A rover's main switch, which is also its emergency stop, and its charge socket sit side by side under the deck's right edge, facing outward. This part holds them; one a year.

Datum: the deck's underside at x 110, y 157 from the middle of its rear edge; x outward, y forward, z up, mm. The deck's edge is at x 5. The panel's outer face should be at x 1.5.

The switch has an M6 bush at y 0, z −11, and needs a panel 1.5 thick. The socket has an M8 thread at y −19, z −11, a 10 mm flange outside and a nut 11 across flats inside. Two M3 screws through the deck are at x −19, y 6 and 18.

Expect a hurried slap on the lever and 20 N when the charger is plugged in. Neither may feel loose.

People will hit this switch in a hurry, so I choose steel over a printed part: DC01 sheet, 1.5 mm as the switch asks, laser-cut, bent once and painted.

One leaf lies under the deck, 25 mm deep and 53 mm long, and the other turns down 19 mm as the panel. Plugging in the charger pushes 20 N at 11 mm below the deck: 220 N mm on the fold. Even if only a third of it works, 6.6 mm³, that is 33 MPa.

The holes are 6.3 and 8.3 mm, just over the two threads. With the centres 11 mm down, the socket's nut clears the inside of the bend, and nearly 4 mm of steel remains below its hole.

The panel stands 3.5 mm inside the deck's edge, so the deck takes knocks from the side while the lever still sticks out. Free corners are rounded to 3 mm for the hands that reach there.

The model, in CadQuery:

```python
"""Switch bracket."""

import cadquery as cq

DECK_T = 5
M3_CLEAR = 3.4
SHEET_T, BEND_R = 1.5, 1.5
BRACKET_CORNER = 3
SWITCH_AT, SWITCH_HOLE_D, SWITCH_BRACKET = (110, 157, -16), 6.3, (25, (-29, 24), 19)  # length, rear and front edge, drop
JACK_Y = -19
JACK_HOLE_D = 8.3
SWITCH_HOLES = [(-19, 6), (-19, 18)]


def bent_angle(length, drop, y):
    """Sheet that lies under z = 0 from x = -length, and turns down with its inner face at x = 0."""
    outer_r = BEND_R + SHEET_T
    return (
        cq.Workplane("XZ", origin=(0, y[1], 0))
        .moveTo(-length, 0)
        .lineTo(-BEND_R, 0)
        .tangentArcPoint((outer_r, -outer_r), relative=True)
        .lineTo(SHEET_T, -drop)
        .lineTo(0, -drop)
        .lineTo(0, -SHEET_T - BEND_R)
        .tangentArcPoint((-BEND_R, BEND_R), relative=True)
        .lineTo(-length, -SHEET_T)
        .close()
        .extrude(y[1] - y[0])
    )


length, edges, drop = SWITCH_BRACKET
bracket = (
    bent_angle(length, drop, edges)
    .edges("(|Z and <X) or (|X and <Z)")
    .fillet(BRACKET_CORNER)
)
bracket = bracket.cut(
    cq.Workplane("XY").pushPoints(SWITCH_HOLES).circle(M3_CLEAR / 2).extrude(-SHEET_T)
)
for diameter, y in ((SWITCH_HOLE_D, 0), (JACK_HOLE_D, JACK_Y)):
    bracket = bracket.cut(
        cq.Workplane("YZ").center(y, SWITCH_AT[2] + DECK_T).circle(diameter / 2).extrude(SHEET_T)
    )

result = bracket
```
